A barn cleaning robot has a heavy lid that hinges at the rear corners of its body. The hinge plate on each side stands clear of the side wall, and this part carries it.

- Joins the wall's flat outer face to the inner face of the hinge plate, which is parallel and 40 mm further out.
- Taking the part's own axis as datum, the lid's pivot lies 34 mm behind it and 4 mm below.
- Load: a cow's step of 3,000 N on the lid's rear corner, acting down at the pivot, 57 mm out from the wall.
- Room: the wall ends 25 mm behind the axis; a rubber seal hangs down to 44 mm above it. A steel ledge across the body's rear runs out to the hinge plate and is welded to it too; it starts 25 mm behind the axis, and reaches from 22 mm below it to 14 mm above.
- Wet manure and hosing, −15 to 40 °C.
- 240 a year.

The pivot sits behind the support, so the load twists the part as well as bending it. 3,000 N × 34 mm is 102 N m of torsion, and × 57 mm it is 171 N m of bending at the wall. A closed section takes both well, so I use square tube, 40 × 40 × 4 in S235. Bending gives about 30 MPa and torsion about 10 MPa.

Sawn square to 40 mm, the tube sets the hinge plate's distance by its own length. Its flat ends weld all round to wall and plate, which also shuts the inside against slurry. The ledge leaves only 5 mm behind the tube, too little for a torch, so tube and plate are welded to the side wall before that wall is set against the ledge. At 20 mm either side of the axis it stays 5 mm inside the wall's rear edge and well below the seal. There is nothing to drill or machine.

The model, in build123d:

```python
"""Hinge stub."""

from build123d import *

BODY_X = 438
LEDGE_X = 478
STUB = 40
STUB_T = 4


def outline(points, plane=Plane.XY):
    """A polygon; a third number rounds that corner."""
    with BuildSketch(plane) as sketch:
        corners = [p[:2] for p in points]
        turn = sum(a[0] * b[1] - a[1] * b[0] for a, b in zip(corners, corners[1:] + corners[:1]))
        Polygon(*(corners if turn > 0 else corners[::-1]), align=None)
        for p in points:
            if len(p) == 3:
                fillet(sketch.vertices().sort_by_distance((p[0], p[1], 0))[0], p[2])
    return sketch.sketch


def panel(u0, u1, v0, v1, r=0, plane=Plane.XY):
    """A rectangle between two pairs of edges."""
    return outline([(u, v, r) if r else (u, v) for u, v in ((u0, v0), (u1, v0), (u1, v1), (u0, v1))], plane)


def centred(w, h, r=0, plane=Plane.XY):
    return panel(-w / 2, w / 2, -h / 2, h / 2, r, plane)


def hollow_section(w, h, t, plane=Plane.XY):
    """EN 10219 tube."""
    return centred(w, h, 2 * t, plane) - centred(w - 2 * t, h - 2 * t, t, plane)


with BuildPart() as part:
    extrude(hollow_section(STUB, STUB, STUB_T), LEDGE_X - BODY_X)

result = part.part
```
